This part closes the drive end of a 1.2 kW servo motor and carries the motor on its machine. Positions run rearward from the machine's mounting face.
- Machine: bore for a 95 h7 pilot, 5 high; four M8 on a 130 circle; outline 110 square.
- Motor housing: starts at 12; bore 99 H7; four M5 threads on a 112 circle, 14° anticlockwise from the M8s, seen from behind. Its end is a 108.8 disc with four arms 71 wide, 109 across, which leaves the corners behind the M8 holes open. Edge grooves are up to 2.5 deep in the arms' ends and 1.5 in their sides.
- Fixed bearing, 52 outside, from 7 to 22, clamped from behind by a plate with three M4 on a 63 circle.
- Shaft seal 42 x 7, front at -3.8.
- Circlip 25 x 1.2 on the shaft, from 5.8 to 7, fitted from the front before the seal.
- Windings begin at 29.
- Bearing load: 830 N radial, 270 N axial. Torque reaction: 12 N m.
- Coolant jets, IP65; 90 °C.
- 20,000 a year.

Two bores, a pilot and a flange have to share one axis in a thin part, so I die-cast A380 and turn the fits and their faces. The spigot and the bearing bore are cut in one holding.

The spigot is 9 long. An O-ring groove lies near the joint, and 4.4 mm of land beyond it centres the shield before the ring enters. The bearing boss stops at 21.75, so the outer ring stands 0.25 proud and the plate always squeezes it.

A 3.5 mm web and six ribs of 3.2 carry the bearing load from boss to spigot. The M5 heads sit in counterbores 5.5 deep, below the mounting face. Heavy lobes are cored 9 deep from the joint side, which leaves 3 mm of skin. The cores stay inside the floors of the housing's grooves, so the housing's end shuts them. The corners with the M8 holes stay solid.

The part in CadQuery (millimetres):

```python
"""Front shield."""

from math import cos, radians, sin, sqrt, tan
import cadquery as cq

FLANGE, FLANGE_T, FLANGE_R = 110, 12, 7
PILOT_D, PILOT_H = 95, 5
MOUNT_CIRCLE, MOUNT_HOLE = 130, 9
TIE_CIRCLE, TIE_ANGLE = 112, 59  # the four M5 of each shield
TIE_HOLE = 5.5
TIE_SINK_D = 10
TIE_SINK = 5.5
HOUSING_W = 109
ARM_W = 71
GROOVE_DEPTH = 2.5
LEDGE_GROOVE_DEPTH = 1.5
STOCK, DRAFT, CORE_DRAFT = 0.5, 1.2, 2.5
PRESS = 0.02
LEAD_IN = 0.5
SPIGOT_L, SPIGOT_WALL, SPIGOT_RAMP = 9, 2.7, 1  # the land beyond the O-ring centres each shield before its ring enters
FRONT_SEAT_D = 99
SPIGOT_PLAY = 0.02
O_GROOVE_AT = 1.2
O_GROOVE_W = 2.4
O_GROOVE_DEPTH = 1.2
SEAL_D = 42
SEAL_W = 7
SEAL_AT = -3.8
HUB_FACE, HUB_D, HUB_FOOT_D, RECESS_D, RECESS_FLOOR = -4, 54, 58, 84, 0
WEB_T, WEB_HOLE, RIB_T, FRONT_RIBS, BOSS_WALL = 3.5, 38, 3.2, 6, 3.8
POCKET_DEPTH = 9
POCKET_LAND = 1
POCKET_IN = 51.3
PIN_CORE_AT, PIN_CORE_D = 20.3, 3.6
ARC_CORE_R, ARC_CORE_W, ARC_CORE_DEPTH, ARC_CORE_SPANS = 51.5, 2.4, 7.5, [(16, 52), (68, 74)]
FRONT_BEARING, FRONT_BEARING_AT = (25, 52, 15), 7  # 6205, sealed, clearance C3, fixed in an M6 seat
SHOULDER_D, RELIEF = 46, 2.3
FRONT_BEARING_END = FRONT_BEARING_AT + FRONT_BEARING[2]
RING_PROUD = 0.25  # the retainer still squeezes the narrowest outer ring (14.88) in the deepest seat
FRONT_BOSS_END = FRONT_BEARING_END - RING_PROUD
RETAINER_CIRCLE = 63
RETAINER_SCREWS = 3
TAP_DRILL = {2.5: 2.05, 3: 2.5, 4: 3.3, 5: 4.2, 6: 5}
PITCH = {2.5: 0.45, 3: 0.5, 4: 0.7, 5: 0.8, 6: 1}
RETAINER_THREAD = 10
UNDER_TAP, DRILL_POINT = 2.5, 140  # pitches drilled beyond a blind thread


def polar(r, angle):
    return r * cos(radians(angle)), r * sin(radians(angle))


def turned(point, angle):
    (x, y), (c, s) = point, polar(1, angle)
    return x * c - y * s, x * s + y * c


def lean(height, angle=DRAFT):
    return height * tan(radians(angle))


QUARTERS = (0, 90, 180, 270)
MOUNT_HOLES = [polar(MOUNT_CIRCLE / 2, 45 + q) for q in QUARTERS]
TIE_HOLES = [polar(TIE_CIRCLE / 2, TIE_ANGLE + q) for q in QUARTERS]
RETAINER_HOLES = [polar(RETAINER_CIRCLE / 2, 90 + k * 360 / RETAINER_SCREWS) for k in range(RETAINER_SCREWS)]


def outline(points):
    """A polygon; a third number in a point is the radius of that corner."""
    shape = cq.Sketch().polygon([p[:2] for p in (*points, points[0])])
    for x, y, radius in [p for p in points if len(p) > 2]:
        shape = shape.reset().vertices(cq.selectors.NearestToPointSelector((x, y, 0))).fillet(radius)
    return shape.reset()


def half_section(points):
    """(radius, z) points, revolved about z."""
    return cq.Workplane("XZ").placeSketch(outline(points)).revolve(360, (0, 0, 0), (0, 1, 0))


def turned_away(path, radius):
    """The ring of metal that lies between a turned path and the given radius."""
    return half_section([*path, (radius, path[-1][1]), (radius, path[0][1])])


def drafted(wire, depth, draft):
    """A solid that runs down from a wire and narrows by the draft."""
    end = wire.offset2D(-lean(depth, draft), "intersection")[0].moved(cq.Location((0, 0, -depth)))
    return cq.Solid.makeLoft([wire, end])


def cones(points, z, bottom_r, top_r, height):
    """Upright cones that stand at height z."""
    cone = cq.Solid.makeCone(bottom_r, top_r, height)
    return cq.Workplane("XY", origin=(0, 0, z)).pushPoints(points).eachpoint(lambda loc: cone.moved(loc), True)


def drilled_depth(size, thread):
    return thread + UNDER_TAP * PITCH[size]


def tapped_hole(size, thread):
    """A blind tapped hole that runs from z = 0 down."""
    r, depth = TAP_DRILL[size] / 2, drilled_depth(size, thread)
    tip = depth + r / tan(radians(DRILL_POINT / 2))
    return half_section([(0, 0), (size / 2, 0), (size / 2, -thread), (r, -thread), (r, -depth), (0, -tip)])


def spigot_path(seat_d, face, way):
    """A shield's spigot from its end to the joint face; way is the side that it points to."""
    r, end = (seat_d - SPIGOT_PLAY) / 2, face + way * SPIGOT_L
    return [(r - LEAD_IN, end), (r, end - way * SPIGOT_RAMP), (r, face)]


def o_groove(seat_d, face, way):
    """The root radius of a spigot's O-ring groove, and its two flanks."""
    return seat_d / 2 - O_GROOVE_DEPTH, face + way * O_GROOVE_AT, face + way * (O_GROOVE_AT + O_GROOVE_W)


def cut_lobe_pockets(casting, joint):
    """The cores of a shield's lobes: a large one where there is no screw, a small one beside each screw.
    They stay inside the floors of the housing's grooves, so that its end shuts them."""
    out, side = HOUSING_W / 2 - GROOVE_DEPTH - POCKET_LAND, ARM_W / 2 - LEDGE_GROOVE_DEPTH - POCKET_LAND
    depth = POCKET_DEPTH + STOCK
    pocket = outline([(out, 11, 1.3), (out, side, 1.3), (sqrt(POCKET_IN ** 2 - side ** 2) + 1, side, 1.3)[:2],
                      polar(POCKET_IN, 27) + (30,)]) if False else outline(
        [(out, 11, 1.3), (out, side, 1.3), (sqrt(POCKET_IN ** 2 - side ** 2) + 1, side, 1.3), polar(POCKET_IN, 27) + (30,)])
    core = drafted(pocket.wires().val().moved(cq.Location((0, 0, joint))), depth, 3)
    for q in QUARTERS:
        casting = casting.cut(cq.Workplane(obj=core.moved(cq.Location((0, 0, 0), (0, 0, 1), q))))
    pins = [turned((PIN_CORE_AT, out - PIN_CORE_D / 2), q) for q in QUARTERS]
    return casting.cut(cones(pins, joint - depth, PIN_CORE_D / 2 - lean(depth, 3), PIN_CORE_D / 2, depth))


def arc_slot(r, width, start, end, z):
    """A slot with round ends along an arc about the z axis."""
    inner, outer, middle = r - width / 2, r + width / 2, (start + end) / 2
    return (
        cq.Workplane("XY", origin=(0, 0, z))
        .moveTo(*polar(inner, start))
        .threePointArc(turned((r, -width / 2), start), polar(outer, start))
        .threePointArc(polar(outer, middle), polar(outer, end))
        .threePointArc(turned((r, width / 2), end), polar(inner, end))
        .threePointArc(polar(inner, middle), polar(inner, start))
        .close()
        .val()
    )


OUTSIDE = FLANGE  # a radius beyond every corner
FRONT_SPIGOT = spigot_path(FRONT_SEAT_D, FLANGE_T, 1)
FRONT_GROOVE = o_groove(FRONT_SEAT_D, FLANGE_T, 1)
PILOT_PATH = [((PILOT_D - PRESS) / 2 - LEAD_IN, -PILOT_H), ((PILOT_D - PRESS) / 2, LEAD_IN - PILOT_H), ((PILOT_D - PRESS) / 2, 0)]
SEAL_FLOOR = SEAL_AT + SEAL_W
SEAL_PATH = [(SEAL_D / 2 + LEAD_IN, HUB_FACE), (SEAL_D / 2, HUB_FACE + SPIGOT_RAMP), (SEAL_D / 2, SEAL_FLOOR)]
FRONT_BORE = [(FRONT_BEARING[1] / 2 + LEAD_IN, FRONT_BOSS_END), ((FRONT_BEARING[1] - PRESS) / 2, FRONT_BOSS_END - LEAD_IN),
              ((FRONT_BEARING[1] - PRESS) / 2, FRONT_BEARING_AT), (SHOULDER_D / 2, FRONT_BEARING_AT),
              (SHOULDER_D / 2, FRONT_BEARING_AT - RELIEF), (WEB_HOLE / 2, FRONT_BEARING_AT - RELIEF), (WEB_HOLE / 2, SEAL_FLOOR)]


def front_shield_casting():
    """The die casting, with stock on every face that is turned."""
    joint, floor = FLANGE_T + STOCK, RECESS_FLOOR + WEB_T
    bore, boss = FRONT_BEARING[1] / 2, FRONT_BEARING[1] / 2 + BOSS_WALL
    pilot, spigot, web = PILOT_D / 2 + STOCK, FRONT_SEAT_D / 2 + STOCK, WEB_HOLE / 2 - STOCK
    spigot_in, boss_end = FRONT_SEAT_D / 2 - SPIGOT_WALL, FRONT_BOSS_END + STOCK
    width = FLANGE + 2 * lean(STOCK)
    flange = cq.Sketch().rect(width, width).vertices().fillet(FLANGE_R).reset().wires().val()
    casting = cq.Workplane(obj=drafted(flange.moved(cq.Location((0, 0, joint))), FLANGE_T + 2 * STOCK, DRAFT))
    casting = casting.cut(cq.Workplane("XY").cylinder(4 * FLANGE_T, PILOT_D / 2 - 1))
    casting = casting.union(half_section([
        (web, SEAL_FLOOR - STOCK), (SEAL_D / 2 - 0.5, SEAL_FLOOR - STOCK, 0.6), (SEAL_D / 2 - 0.2, HUB_FACE),
        (HUB_D / 2, HUB_FACE, 1), (HUB_FOOT_D / 2, RECESS_FLOOR, 1), (RECESS_D / 2 - 2, RECESS_FLOOR, 2),
        (RECESS_D / 2, -PILOT_H, 1), (pilot - 0.2, -PILOT_H), (pilot, -STOCK), (spigot, joint),
        (spigot - 0.2, joint + SPIGOT_L), (spigot_in, joint + SPIGOT_L), (spigot_in - 0.7, floor, 2),
        (boss + 0.5, floor, 1), (boss, boss_end), (bore - 0.3, boss_end), (bore - 0.8, FRONT_BEARING_AT + STOCK, 0.6),
        (SHOULDER_D / 2 - 0.4, FRONT_BEARING_AT + STOCK), (SHOULDER_D / 2 - STOCK, FRONT_BEARING_AT - RELIEF + STOCK, 0.6),
        (web + 0.2, FRONT_BEARING_AT - RELIEF + STOCK)]))
    ribs = (  # ribs from the bearing boss to the spigot
        cq.Workplane("XY", origin=(0, 0, floor - 1))
        .polarArray((boss + spigot_in) / 2, 30, 360, FRONT_RIBS)
        .rect(spigot_in - boss + 3, RIB_T)
        .extrude(FLANGE_T - floor, taper=CORE_DRAFT)
    )
    casting = casting.union(ribs).union(cones(RETAINER_HOLES, floor - 1, 4.7, 4.1, boss_end - floor + 1))
    # the solid corners are cored nearly to size; the drills only take off the draft
    casting = casting.cut(cones(MOUNT_HOLES, -STOCK, MOUNT_HOLE / 2 - 0.05, MOUNT_HOLE / 2 - 0.4, FLANGE_T + 2 * STOCK))
    casting = casting.cut(cones(TIE_HOLES, -STOCK, TIE_SINK_D / 2 - 0.05, TIE_SINK_D / 2 - 0.35, TIE_SINK + STOCK / 2))
    tie_core = FLANGE_T - TIE_SINK + 2 * STOCK
    casting = casting.cut(cones(TIE_HOLES, joint - tie_core, TIE_HOLE / 2 - 0.05, TIE_HOLE / 2 - 0.35, tie_core))
    casting = cut_lobe_pockets(casting, joint)
    for start, end in ARC_CORE_SPANS:  # the cores run on round the spigot, as far as the housing's wall covers them
        core = cq.Solid.makeLoft([
            arc_slot(ARC_CORE_R, ARC_CORE_W, start, end, joint),
            arc_slot(ARC_CORE_R, ARC_CORE_W - 2 * lean(ARC_CORE_DEPTH, 3), start, end, joint - ARC_CORE_DEPTH)])
        for q in QUARTERS:
            casting = casting.cut(cq.Workplane(obj=core.moved(cq.Location((0, 0, 0), (0, 0, 1), q))))
    return casting


root, near, far = FRONT_GROOVE
spigot_end, inside = FLANGE_T + SPIGOT_L, FRONT_SEAT_D / 2 - SPIGOT_WALL - 2
shield = front_shield_casting()
for cut in (turned_away(PILOT_PATH, OUTSIDE), turned_away(SEAL_PATH, 0), turned_away(FRONT_BORE, 0),
            turned_away([(root, near), (root, far)], OUTSIDE),
            turned_away([(0, FRONT_BOSS_END + 1), (0, FRONT_BOSS_END)], OUTSIDE),
            turned_away([(inside, spigot_end + 1), (inside, spigot_end), *FRONT_SPIGOT], OUTSIDE)):
    shield = shield.cut(cut)
shield = shield.cut(cq.Workplane("XY").pushPoints(MOUNT_HOLES).circle(MOUNT_HOLE / 2).extrude(2 * FLANGE_T, both=True))
shield = shield.cut(cq.Workplane("XY").pushPoints(TIE_HOLES).circle(TIE_HOLE / 2).extrude(2 * FLANGE_T, both=True))
shield = shield.cut(cq.Workplane("XY").pushPoints(TIE_HOLES).circle(TIE_SINK_D / 2).extrude(TIE_SINK))
for x, y in RETAINER_HOLES:
    shield = shield.cut(tapped_hole(4, RETAINER_THREAD).translate((x, y, FRONT_BOSS_END)))

result = shield
```
